A fighting robot's left shoulder needs a winged cover that takes blows of 80 N. It follows the arm's forward swing but stays still while the arm lifts sideways.

Origin: where the two shoulder axes cross; x outward, y backward, z up. The sideways lift turns about y.
- In front a metal bracket moves with the cover. Its front face is at y = −27, with an M3 thread at x 15.7, z 3.3. Its 5 mm thick neck runs toward the body, falling 12°, with edges about 21 mm above and 12.5 mm below its centreline.
- Behind, a 30 mm journal on the y axis turns with the arm, from y 39 to 49.5, and ends in a 36 mm flange. It is fitted after the cover.
- The raised arm reaches 22 mm above the axis, from the shoulder outward.
- A 5 mm cable leaves toward the body at y = 30, and rises to z = 25 when the arm crosses the chest.
- 150 a year, indoors.

Held only at the front, a wide cover would twist about one screw when its wing is struck. So I hold it at both walls.

In front, a pad makes the wall 6 mm thick round the M3 screw and seats on the bracket. Two lips reach behind the bracket's front face, one along each edge of its neck, and stop the cover from turning. The rear wall has a 38 mm collar, 5 mm thick, with a 30.5 mm bore that runs on the journal. The arm can then turn inside while the cover is still supported.

The rest is a shell, mostly 2 to 3 mm thick. The fin is hollow, with an 8 mm hole to let powder out, but its outer rim is solid and up to 11 mm thick. The fin's underside is cut to z = 23.5, which clears the raised arm by 1.5 mm. A notch 12 mm wide lets the cable out.

Such a closed, hollow shape suits powder-printed PA12, which is also tough. It is painted grey.

The part in CadQuery (millimetres):

```python
"""Shoulder armour left."""

import math
import cadquery as cq

WALL = 2
CLEAR = {2: 2.4, 2.5: 2.9, 3: 3.4, 4: 4.5, 5: 5.5}  # ISO 273 medium
WELL_FLOOR = 3
WAY_D = 8
SHOULDER_RISE = 12
OUTPUT_Z = 5
SHIELD_Z = -39.3
SHIELD_T = 3.6
PAD_H = 1.6
DRIVE_BOARD_T = 1.2
DRIVE_BOARD_Z = SHIELD_Z - SHIELD_T - PAD_H
SOCKET = (7.6, 12, 2.2)
PORT_Z = DRIVE_BOARD_Z - DRIVE_BOARD_T - SOCKET[2] / 2
CASE_Y = -17
BRACKET_T = 5
NECK = (-20, 12.5)
SPARE_PCD = 32
BRACKET_Y = CASE_Y - OUTPUT_Z
ARMOUR_FRONT, ARMOUR_BACK, ARMOUR_RELIEF = -31, 47, 3
ARMOUR = ((-47, 21), (16, 33), (39, 21), (30, -14), (-2, -24), (-17, -36), (-36.5, -30))
ARMOUR_FACE = ((-46, 18), (15, 30), (30, 19), (23, -6), (-6, -16), (-19, -27), (-37.5, -23))
ARMOUR_ROOM = ((-60, 15.5), (15, 29.8), (33, 20.5), (60, 20), (60, -50), (-60, -50))
HUMP = ((-44, -22, 17), (10, -22, 28), (-44, 37, 17), (10, 37, 28), (-38, -10, 35), (-2, -10, 43), (-38, 26, 35), (-2, 26, 43))
FIN = ((11, -18, 30), (34, -24, 22), (48, -20, 25), (57, -17, 45), (18, -14, 42), (25, -2, 59), (60, -2, 68))
FIN_RIM = ((44, -22, 25), (50, -22, 25), (56, -19, 46), (67, -17, 49), (58, -5, 69), (67, -4, 71))
FIN_FOOT = ((31, -25, 23), (48, -22, 25), (28, -23, 29), (45, -21, 31), (31, -21, 24), (47, -18, 26), (28, -18, 29), (45, -17, 31))  # the rim goes on along the fin's lower edge
HUMP_PANEL = ((-41, -22, 20), (6, -22, 29), (-37, -13, 33), (-2, -13, 40.5), (-41, -19.5, 20), (5, -19.5, 29), (-37, -11, 32.5), (-2, -11, 40))
ARMOUR_MID = 8
ARMOUR_BORDER, GROOVE = ((26, 13), (21, -4), (-7, -13.5), (-19.5, -24), (-36.5, -20.5)), (0.8, 0.5)  # panel lines: width, depth
ARMOUR_PAD = ((-22, 21), (15, 29), (28, 19), (22, -4), (4, -9), (-14, -2))  # seats on the bracket, and ties the screw to the roof
ARMOUR_SWING = ((24, -22, 15), (62, 44, 23.5))  # room for the raised arm
ARMOUR_NOTCH_X, ARMOUR_NOTCH_W, ARMOUR_NOTCH_TOP, ARMOUR_NOTCH_R = -34, 12, 25, 3  # lets the roll drive's lead out while the arm crosses the chest
IDLER_D = 30
IDLER_PLAY = 0.5
IDLER_COLLAR_D = 38
ARMOUR_LIPS = ((-40, -20, 21.3, 7, 5), (-39, -25, -NECK[1] - 0.15, -5, 3))  # on both edges of the bracket's neck: from, to, edge, thickness, height


def peg(at, along, d, length):
    return cq.Workplane(cq.Plane(origin=at, normal=along)).circle(d / 2).extrude(length)


def block(low, high):
    size = [b - a for a, b in zip(low, high)]
    return cq.Workplane().box(*size, centered=False).translate(tuple(low))


def prism(corners, start, end, grow=0):
    """Extrudes an outline, drawn in x, z, along Y."""
    shape = cq.Workplane("XZ", origin=(0, start, 0)).polyline(corners).close()
    if grow:
        shape = shape.offset2D(grow, "intersection")
    return shape.extrude(start - end)


def facets(corners):
    """The faces of the body that the corners span: of each, the outward normal and its corners in order."""
    points = [cq.Vector(*c) for c in corners]
    normals = {}
    for a in points:
        for b in points:
            for c in points:
                normal = (b - a).cross(c - a)
                if normal.Length < 1e-6:
                    continue
                normal = normal.normalized()
                heights = [normal.dot(p - a) for p in points]
                if max(heights) < 1e-6:
                    normals[tuple(i for i, h in enumerate(heights) if h > -1e-6)] = normal
    faces = []
    for members, normal in normals.items():
        rim = [points[i] for i in members]
        center = sum(rim, cq.Vector(0, 0, 0)) * (1 / len(rim))
        u = rim[0] - center
        v = normal.cross(u)
        rim.sort(key=lambda p: math.atan2((p - center).dot(v), (p - center).dot(u)))
        faces.append((normal, rim))
    return faces


def faceted(corners):
    """The body that the corners span."""
    faces = [cq.Face.makeFromWires(cq.Wire.makePolygon(rim, close=True)) for _, rim in facets(corners)]
    return cq.Workplane(obj=cq.Solid.makeSolid(cq.Shell.makeShell(faces)))


def inset(corners, wall, open_to=()):
    """The faceted body with each face moved in by the wall; faces that look one of the ways open_to move out instead."""
    room = cq.Workplane().box(300, 300, 300)
    for normal, rim in facets(corners):
        opens = any(normal.dot(cq.Vector(*way)) > 0.99 for way in open_to)
        origin = rim[0] - normal * (-1 if opens else wall)
        room = room.cut(cq.Workplane(cq.Plane(origin=origin, normal=normal)).rect(1000, 1000).extrude(600))
    return room


def screw_well(at, along, d, floor=WELL_FLOOR, depth=60):
    """From a seating face outward: the screw's hole, then the well for its head."""
    at, along = cq.Vector(*at), cq.Vector(*along)
    hole = peg(at - along, along, CLEAR[3], floor + 1)
    return hole.union(peg(at + along * floor, along, d, depth - floor))


def fore_and_aft(corners):
    return (*corners, *((x, 2 * ARMOUR_MID - y, z) for x, y, z in corners))


ARMOUR_SKIN_Y = ARMOUR_BACK + ARMOUR_RELIEF - 1
RISE = math.radians(SHOULDER_RISE)
ARMOUR_SCREW = (SPARE_PCD / 2 * math.cos(RISE), BRACKET_Y - BRACKET_T, SPARE_PCD / 2 * math.sin(RISE))
CROSS_PORT_Y = CASE_Y - PORT_Z


def make_shoulder_armour_left():
    armour = prism(ARMOUR, ARMOUR_FRONT + 1, ARMOUR_BACK - 1)
    for y, way in ((ARMOUR_FRONT + 1, -1), (ARMOUR_BACK - 1, 1)):
        root = cq.Wire.makePolygon([(x, y, z) for x, z in ARMOUR], close=True)
        face = cq.Wire.makePolygon([(x, y + way * ARMOUR_RELIEF, z) for x, z in ARMOUR_FACE], close=True)
        armour = armour.union(cq.Workplane(obj=cq.Solid.makeLoft([root, face], True)))
    for corners in (HUMP, fore_and_aft(FIN), fore_and_aft(FIN_RIM), FIN_FOOT, HUMP_PANEL):
        armour = armour.union(faceted(corners))

    front, back = ARMOUR_SCREW[1], ARMOUR_BACK - 1 - WALL
    armour = armour.cut(prism(ARMOUR_ROOM, front, back))
    armour = armour.cut(prism(ARMOUR_FACE, ARMOUR_FRONT - ARMOUR_RELIEF + 1 + WALL, ARMOUR_BACK + ARMOUR_RELIEF - 1 - WALL, grow=-WALL))
    armour = armour.union(prism(ARMOUR_PAD, ARMOUR_FRONT - ARMOUR_RELIEF + 1 + WALL / 2, front))
    armour = armour.union(peg((0, back, 0), (0, 1, 0), IDLER_COLLAR_D, ARMOUR_SKIN_Y - back))
    armour = armour.cut(peg((0, back, 0), (0, 1, 0), IDLER_D + IDLER_PLAY, ARMOUR_SKIN_Y - back))
    armour = armour.cut(inset(HUMP, WALL, ((0.2, 0, -0.98),)))

    low, high = ARMOUR_SWING
    armour = armour.cut(inset(fore_and_aft(FIN), WALL).cut(block(low, (high[0], high[1], high[2] + WALL))))
    armour = armour.cut(block(low, high))

    notch = (
        cq.Workplane("YZ", origin=(ARMOUR_ROOM[0][0], CROSS_PORT_Y, ARMOUR_NOTCH_TOP / 2))
        .rect(ARMOUR_NOTCH_W, ARMOUR_NOTCH_TOP)
        .extrude(ARMOUR_NOTCH_X - ARMOUR_ROOM[0][0])
        .edges("|X")
        .fillet(ARMOUR_NOTCH_R)
    )
    armour = armour.cut(notch)
    armour = armour.cut(peg((32, ARMOUR_MID, 18), (0, 0, 1), WAY_D, 12))  # lets the powder out of the fin

    for start, end, edge, thickness, height in ARMOUR_LIPS:
        lip = (
            cq.Workplane()
            .box(end - start, height + 4, abs(thickness))
            .translate(((start + end) / 2, front + (height - 4) / 2, edge + thickness / 2))
            .rotate((0, 0, 0), (0, 1, 0), -SHOULDER_RISE)
        )
        armour = armour.union(lip)

    face = ARMOUR_FRONT + 1 - ARMOUR_RELIEF
    groove = [*ARMOUR_BORDER, *((x - GROOVE[0] / 2, z + GROOVE[0]) for x, z in ARMOUR_BORDER[::-1])]
    armour = armour.cut(prism(groove, face - 1, face + GROOVE[1]))
    return armour.cut(screw_well(ARMOUR_SCREW, (0, -1, 0), d=6))


result = make_shoulder_armour_left()
```
